- Job: lets five infrared sensors look out through a robot vacuum's bumper, and hides them from sight.
- Datum: body axis, angles from straight ahead, z from the floor.
- The sensors sit at radius 132, just below z 55, at 0, ±38 and ±76 degrees.
- The bumper's wall is a cone, radius 150 at z 21.5 and 148.5 at z 68, and 2 mm thick. Its opening will be cut to suit this part, which has to go in from outside.
- Keep clear of a rubber strip whose top edge is at z 34, and of the chamfer above z 68.
- Nothing may stand proud: the outside slides along furniture and takes its knocks.
- Indoor use, 50,000 a year.

The window must be black to the eye, clear to infrared and hard to crack, so it is PC with an infrared-passing dye, injection moulded.

One band for all five sensors needs one bonding operation, where five small panes would need five. It is 20.7 mm high about z 49, so it covers z 38.6 to 59.3, where the sensors look out. It reaches 82.5 degrees to each side, past the outermost sensors' axes at 76. The ends are half-round, which leaves the bumper's opening without sharp corners to crack from.

The outer face follows the wall's cone, so it lies flush. At 1.93 mm it stays just inside the wall's thickness. The edges flare outward by 6 degrees: the window drops in from the front, wedges in its opening, and a knock can't push it through. I leave 0.07 mm all round for the adhesive.

The model, in build123d:

```python
"""Sensor window."""

from math import degrees, radians, tan
from build123d import *

BODY_R = 150
WALL = 2
SEAM_Z = 21.5
SHOULDER_R, SHOULDER_Z = 148.5, 68  # where the leaning wall turns into the top chamfer
WINDOW_Z, WINDOW_H, WINDOW_END, WINDOW_FLARE = 49, 21, 82.5, 6


def outline(points):
    """A polygon; a third number rounds that corner."""
    with BuildSketch() as sketch:
        Polygon(*[p[:2] for p in points], align=None)
        for x, y, *r in points:
            if r and r[0]:
                fillet(sketch.vertices().sort_by_distance((x, y, 0))[0], r[0])
    return sketch.face()


def turned(profile, start=0, sweep=360):
    """Points (r, z) revolved about z."""
    return Rot(0, 0, start) * Solid.revolve(Plane.XZ * outline(profile), sweep, Axis.Z)


def both(*solids):
    """Each feature on the left and on the right."""
    return [s for solid in solids for s in (solid, solid.mirror(Plane.XZ))]


def wall_r(z):
    """The outside radius of the leaning wall."""
    return BODY_R + (SHOULDER_R - BODY_R) * (z - SEAM_Z) / (SHOULDER_Z - SEAM_Z)


def band(z, h, end, r0, r1, flare=0):
    """A band round the front with round ends, h high at the body's radius."""
    half = lambda r: h / 2 + (r - BODY_R) * tan(radians(flare))
    angle = end - degrees(h / 2 / BODY_R)
    middle = turned([(r0, z - half(r0)), (r1, z - half(r1)), (r1, z + half(r1)), (r0, z + half(r0))], -angle, 2 * angle)
    cap = Solid.revolve(outline([(r0, 0), (r1, 0), (r1, half(r1)), (r0, half(r0))]).rotate(Axis.X, 90), -180, Axis.X)
    return middle.fuse(*both(Rot(0, 0, angle) * Pos(0, 0, z) * cap))


def wall_ring(inside, outside):
    return turned([(wall_r(z) + d, z) for z, d in ((SEAM_Z, inside), (SEAM_Z, outside), (SHOULDER_Z, outside), (SHOULDER_Z, inside))], 180)


def window_opening(play=0):
    return band(WINDOW_Z, WINDOW_H - 2 * play, WINDOW_END - degrees(play / BODY_R), 143, 153, WINDOW_FLARE)


with BuildPart() as window:
    add(window_opening(0.07) & wall_ring(-WALL + 0.07, 0))

result = window.part
```
